- Holds four microscope objectives and swings each into the light path.
- Datum: its own turning axis and its upper face (z = 0, down negative).
- Above: a fixed dish, 0.05 mm clear of that face, with a 7.95 mm spigot down the axis. A spring washer, 8.2 x 14 mm, pushes up with 20 N at z = -14.3.
- The optical axis leans 20 degrees to the turning axis. It crosses each objective's shoulder 20 mm out, at z = -8.5.
- Objectives: RMS thread 20.32 x 0.706 mm, up to 5 mm long; shoulder 23 mm across.
- A sprung 3 mm ball presses inward on the rim, in line with the port in use, its centre 33.5 mm from the axis at z = -2.8, with about 13 N. It must click at each of four positions, 90 degrees apart.
- Turned by hand, 100 to 200 N mm. 4,000 a year.

Four tilted ports on one disc decide the shape. The disc is 64 mm across, with a conical underside at the ports' 20 degrees. Each objective then seats in a shallow 24 mm spot face, about 1.3 mm deep, instead of a deep pocket.

The rim is 5.5 mm high and the hub 14.3 mm, which gives the 8 mm bore a long bearing. On its shallow side a port still has 5.3 mm for the 5 mm thread. Between port and bore about 2 mm of wall is left at the top. Beside the spot faces the rim thins to less than 1 mm, but that is below the ball's track and nothing bears there. The notches stand at these thinnest places, and at the rim's full height each would break into its spot face over the lowest 0.4 mm. So they end 4.2 mm below the upper face, 0.2 mm above the spot faces, which keeps the wall whole. The ball reaches only 3.7 mm down inside the rim, and clears their ends.

Brass C360 is turned, then each port is faced, drilled and tapped on an angle plate; it cuts fine threads well. Chrome plating resists handling.

The notches are 0.45 mm deep. The ball sinks only 0.33 mm and rests on both edges, so it centres without play.

The part in FreeCAD (millimetres):

```python
"""Turret. z = 0 is where the port axes cross the objectives' shoulders; the upper face, the brief's datum, is at z = 8.5."""

import FreeCAD as App
import Part
from FreeCAD import Vector
from math import cos, radians, sin, tan


def slope(angle):
    return tan(radians(angle))


def revolved(outside, inside):
    """A body about z from two rows of (diameter, z), both rising."""
    points = [Vector(d / 2, 0, z) for d, z in [*outside, *reversed(inside)]]
    section = Part.Face(Part.makePolygon([*points, points[0]]))
    return section.revolve(Vector(0, 0, 0), Vector(0, 0, 1), 360)


def tube(d, z0, z1):
    return [(d, z0), (d, z1)]


LEAN = 20
PORT_R = 20
RMS_D = 20.32
PORT = Vector(PORT_R, 0, 0)
PORT_AXIS = Vector(-sin(radians(LEAN)), 0, cos(radians(LEAN)))
TURRET_D, TURRET_TOP, SPIGOT_D, SEAT_D = 64, 8.5, 8, 24
cone_z = lambda r: (r - PORT_R) * slope(LEAN) - 1.4
TURRET = [(16, cone_z(8)), (TURRET_D, cone_z(TURRET_D / 2)), (TURRET_D, TURRET_TOP - 0.4), (TURRET_D - 0.8, TURRET_TOP)]
TURRET_BORE = tube(SPIGOT_D, TURRET[0][1], TURRET_TOP)
NOTCH_D = 2.381
NOTCH_DEPTH = 0.45
NOTCH_L = 4.2  # down from the upper face; the notches end above the spot faces
NOTCH_R = TURRET_D / 2 + NOTCH_D / 2 - NOTCH_DEPTH

turret = revolved(TURRET, TURRET_BORE)
cutters = [
    Part.makeCylinder(RMS_D / 2, 15, PORT, PORT_AXIS),
    Part.makeCylinder(SEAT_D / 2, 5, PORT, -PORT_AXIS),
    Part.makeCylinder(NOTCH_D / 2, NOTCH_L, Vector(NOTCH_R, 0, TURRET_TOP - NOTCH_L)),
]
for k in range(4):
    for cutter in cutters:
        turret = turret.cut(cutter.rotated(Vector(0, 0, 0), Vector(0, 0, 1), 90 * k))

result = turret.removeSplitter()
Part.show(result)
```
